- Last gear of a floor cleaner's roller drive. It turns the roller, which the owner pulls out endwise to clear hair.
- Datum: roller axis; z outward from the gear case's back.
- Driven by a PA6 gear: 34 teeth, module 0.6, shift -0.35, at 18.0 mm, z 6.1 to 11.0. It must turn faster than that gear, 34:26.
- Inner bearing: sealed, 10 × 15 × 4, at z 1.6 to 5.6 in the case.
- Outer bearing: 4 × 9 × 4, on a fixed stub, at z 7.2 to 11.2; the stub's tip is at z 7.4. The lid's inner face is at z 11.5.
- Roller end: a 5.0 mm plastic square that enters from the inboard side as far as z 1.8. The case leaves a 10.5 mm hole there.
- 0.06 N·m rated, 0.2 at stall, 920 rpm.
- 60,000 a year.

A separate shaft would need its own joint to the gear and another to the roller. I mould gear, journal and socket as one piece in acetal, which runs well against the PA6 driver. It has 26 teeth over z 6.1 to 11.2, shifted out by 0.35 to suit the driver's -0.35.

To keep it short, the outer bearing sits inside the gear, under the teeth, with 2.8 mm of plastic between its seat and the roots. The inner bearing rides on a 10.03 mm journal, a light press against a shoulder.

The socket opens inboard at z -2. It is 5.3 mm square behind a chamfered mouth and tapers slightly, so the roller's 5.0 mm square goes in by feel. At stall four half-faces, 2.5 mm wide and 3.5 mm long behind the chamfer, carry 40 N each, about 4.6 MPa if they bear evenly. Behind the chamfer the journal is thinnest at the socket's corners, 1.1 mm. The gate's stub lies in a 0.5 mm recess, so it can't rub on the lid.

The model, in CadQuery:

```python
"""Roller output gear. Its journal, with the roller's square socket, runs in the sealed bearing; the outer bearing sits under its teeth."""

import math
import cadquery as cq

WALL = 2.0
THIN = 1.6
PLAY = 0.2
SLIM = 0.6
LIGHT_PRESS, LEAD_IN = 0.03, 0.3  # for bushes and bearings, which a shoulder locates: 0.4 % of strain at most in the boss
PINION_M = 0.5
PINION_Z = 10
SHIFT = 0.35
BACKLASH = 0.09
ROLLER_STAGES = [(PINION_M, PINION_Z, 40), (0.6, 12, 34), (0.6, 34, 26)]
GEAR_Z = {  # the faces of each gear, measured from the back of its case; of a wheel with a pinion: the wheel's outer face, the step, the pinion's outer face
    "first": (2.3, 5.8, 12.4), "second": (10.4, 6.5, 2.3), "third": (2.3, 6.0, 12.4), "brush": (9.7, 6.7, 2.1), "roller": (2.1, 5.6, 11.0),
    "brush output": (2.1, 6.2), "idler": (6.1, 11.0), "roller output": (6.1, 11.2)}


def polar(r, angle):
    return (r * math.cos(math.radians(angle)), r * math.sin(math.radians(angle)))


def tan(angle):
    return math.tan(math.radians(angle))


GATE_SINK = 0.5  # a recess that keeps a gate's stub off the face it runs beside
INNER_BEARING, OUTER_BEARING = (10.0, 15.0, 4.0), (4.0, 9.0, 4.0)  # 6700 and 684, on the roller's output gear
DRIVE_SQUARE = 5.0


def tip_radius(module, teeth, shift):
    return module * (teeth / 2 + 1 + shift)


def teeth(module, count, shift):
    """The outline of an involute spur gear of 20 degrees with fully rounded roots, and a tooth on +x."""
    pitch, pressure = module * count / 2, math.radians(20)
    base, root, tip = pitch * math.cos(pressure), pitch - module * (1.25 - shift), tip_radius(module, count, shift)
    heel = root + 0.3 * module
    middle = (heel + tip) / 2

    def unwound(r):
        a = math.acos(min(base / r, 1))
        return math.tan(a) - a

    def half(r):
        return math.degrees((math.pi / 2 + 2 * shift * math.tan(pressure) - BACKLASH) / count + unwound(pitch) - unwound(r))

    outline = cq.Workplane("XY").moveTo(*polar(heel, -half(heel)))
    for k in range(count):
        at, following = 360 * k / count, 360 * (k + 1) / count
        outline = (
            outline
            .threePointArc(polar(middle, at - half(middle)), polar(tip, at - half(tip)))
            .lineTo(*polar(tip, at + half(tip)))
            .threePointArc(polar(middle, at + half(middle)), polar(heel, at + half(heel)))
            .threePointArc(polar(root, (at + following) / 2), polar(heel, following - half(heel)))
        )
    return outline.close()


(z0, z1), (bore, _, wide), (_, outer, deep) = GEAR_Z["roller output"], INNER_BEARING, OUTER_BEARING
r, socket = (bore + LIGHT_PRESS) / 2, DRIVE_SQUARE + PLAY + 0.1
seat, recess = (outer - LIGHT_PRESS) / 2, (outer + 4) / 2

gear = teeth(ROLLER_STAGES[2][0], ROLLER_STAGES[2][2], SHIFT).extrude(z1 - z0).translate((0, 0, z0))

journal = (
    cq.Workplane("XZ")
    .polyline([
        (0, -WALL), (r - 0.2, -WALL), (r - 0.15, THIN - 0.5), (r, THIN), (r, THIN + wide),
        (r + 0.7, THIN + wide), (r + 0.7, z0), (0, z0),
    ])
    .close()
    .revolve()
)

drive = (
    cq.Workplane("XY", origin=(0, 0, -WALL))
    .rect(socket, socket)
    .extrude(WALL + THIN + wide - 0.4, taper=SLIM)
)

bearing_seat = (
    cq.Workplane("XZ")
    .polyline([
        (0, z1), (recess, z1), (recess - GATE_SINK * tan(10), z1 - GATE_SINK),
        (seat + LEAD_IN, z1 - GATE_SINK), (seat, z1 - GATE_SINK - LEAD_IN), (seat, z1 - deep),
        (outer / 2 - 1, z1 - deep), (outer / 2 - 1, z1 - deep - 0.3), (0, z1 - deep - 0.3),
    ])
    .close()
    .revolve()
)

result = (
    gear.union(journal)
    .cut(drive)
    .faces("<Z").edges("%LINE").chamfer(LEAD_IN)
    .cut(bearing_seat)
)
```
